Some users link a micro servo at odd angles, so the set needs a horn with four ready links at 90°, 6 mm from the axis, and room to drill more 1 mm holes at any angle out to 7 mm. Its seat is a tapered 25-tooth spline, 0.5° a side and Ø4.83 at the tip, standing 3.5 mm above a Ø8.8 collar, with an M2 centre screw of Ø4 head. One 0.9 mm wire link may carry the whole stall torque of 0.54 N·m, in wet conditions; the yearly need is 50,000.

Links at any angle ask for a round plate. At Ø17 it leaves 1 mm of material outside a 1 mm hole drilled at the 7 mm limit, and 2 mm outside the four moulded holes.

Acetal drills cleanly, stands water and lets the wire turn in its hole. Injection moulding forms the socket's teeth without further work.

At 6 mm the stall force is 0.54 N·m/6 mm = 90 N. On a 0.9 mm wire through the 2 mm plate that is 50 MPa, below acetal's yield of about 65. The plate itself is much wider than an arm, so bending does not decide its thickness.

The hub, Ø6.8 at the plate and Ø6.7 at its end, gives the socket 2.7 mm of depth and stays 0.8 mm clear of the collar. The socket has the spline's taper and is 0.03 mm tight. A recess 0.6 mm deep takes the screw's head.

The model, in CadQuery:

```python
"""Disc horn, drawn upside down: the plate's outer face lies on z = 0, and the hub, which points at the servo, stands up.
SPLINE_TOP and JOURNAL_TOP are heights on the servo, from the base of its case."""

import math
import cadquery as cq

DRAFT = 0.5
LEAD_IN = 0.2  # chamfer at the mouth of seats
BREAK = 0.1
SPLINE_TEETH = 25
SPLINE_D = 4.9
SPLINE_ROOT = 4.35
SPLINE_LAND = 0.18
SPLINE_TOP = 30
JOURNAL_TOP = 26.3
HORN_HUB_D = 6.9
HORN_H = 4.2
ARM_T = 2
SOCKET_DEPTH, SOCKET_GRIP, HORN_HOLE, HORN_RECESS_D, HORN_RECESS_H = 2.7, 0.03, 2.3, 4.4, 0.6
LINK_HOLE = 1
DISC_D, DISC_HOLES_R = 17, 6


def polar(r, degrees):
    return r * math.cos(math.radians(degrees)), r * math.sin(math.radians(degrees))


def lean(height):
    """How far a drafted wall moves in over a height."""
    return height * math.tan(math.radians(DRAFT))


def spline(z, level, grip=0.0):
    """The serration of the output at height z, drawn at a level of the horn; it tapers by its draft, and a horn's socket is smaller by its grip."""
    less = 0.01 + 2 * lean(z - JOURNAL_TOP) + grip
    pitch, tip, root = 360 / SPLINE_TEETH, (SPLINE_D - less) / 2, (SPLINE_ROOT - less) / 2
    land, floor = math.degrees(SPLINE_LAND / SPLINE_D), math.degrees(SPLINE_LAND / 2 / SPLINE_ROOT)
    tooth = ((root, floor - pitch / 2), (tip, -land), (tip, land), (root, pitch / 2 - floor))
    points = [cq.Vector(*polar(r, k * pitch + a), level) for k in range(SPLINE_TEETH) for r, a in tooth]
    return cq.Wire.makePolygon(points, close=True)


def turned(*points):
    """A half section (radius, z) revolved about z."""
    return cq.Workplane("XZ").polyline(points).close().revolve(360, (0, 0, 0), (0, 1, 0))


def seat(d, mouth, floor, lead=LEAD_IN):
    """A round seat on the centre line, from its chamfered mouth to its floor."""
    step = math.copysign(lead, floor - mouth)
    return turned((0, mouth), (d / 2 + lead / 2, mouth), (d / 2, mouth + step), (d / 2, floor), (0, floor))


disc = turned(
    (0, 0),
    (DISC_D / 2, 0),
    (DISC_D / 2, ARM_T),
    ((HORN_HUB_D - BREAK) / 2, ARM_T),
    (HORN_HUB_D / 2 - BREAK, HORN_H),
    (0, HORN_H),
)

# the socket has the 25T spline's taper, and pushes on tight
socket = cq.Solid.makeLoft(
    [spline(SPLINE_TOP - down, HORN_H - SOCKET_DEPTH + down, SOCKET_GRIP) for down in (0, SOCKET_DEPTH)],
    True,
)

result = (
    disc.cut(cq.Workplane(obj=socket))
    .cut(seat(SPLINE_D + BREAK, HORN_H, HORN_H - 1.5 * LEAD_IN))
    .faces("<Z")
    .workplane(origin=(0, 0, 0))
    .cboreHole(HORN_HOLE, HORN_RECESS_D, HORN_RECESS_H)
    .faces("<Z")
    .workplane(origin=(0, 0, 0))
    .polarArray(DISC_HOLES_R, 0, 360, 4)
    .hole(LINK_HOLE)
)
```
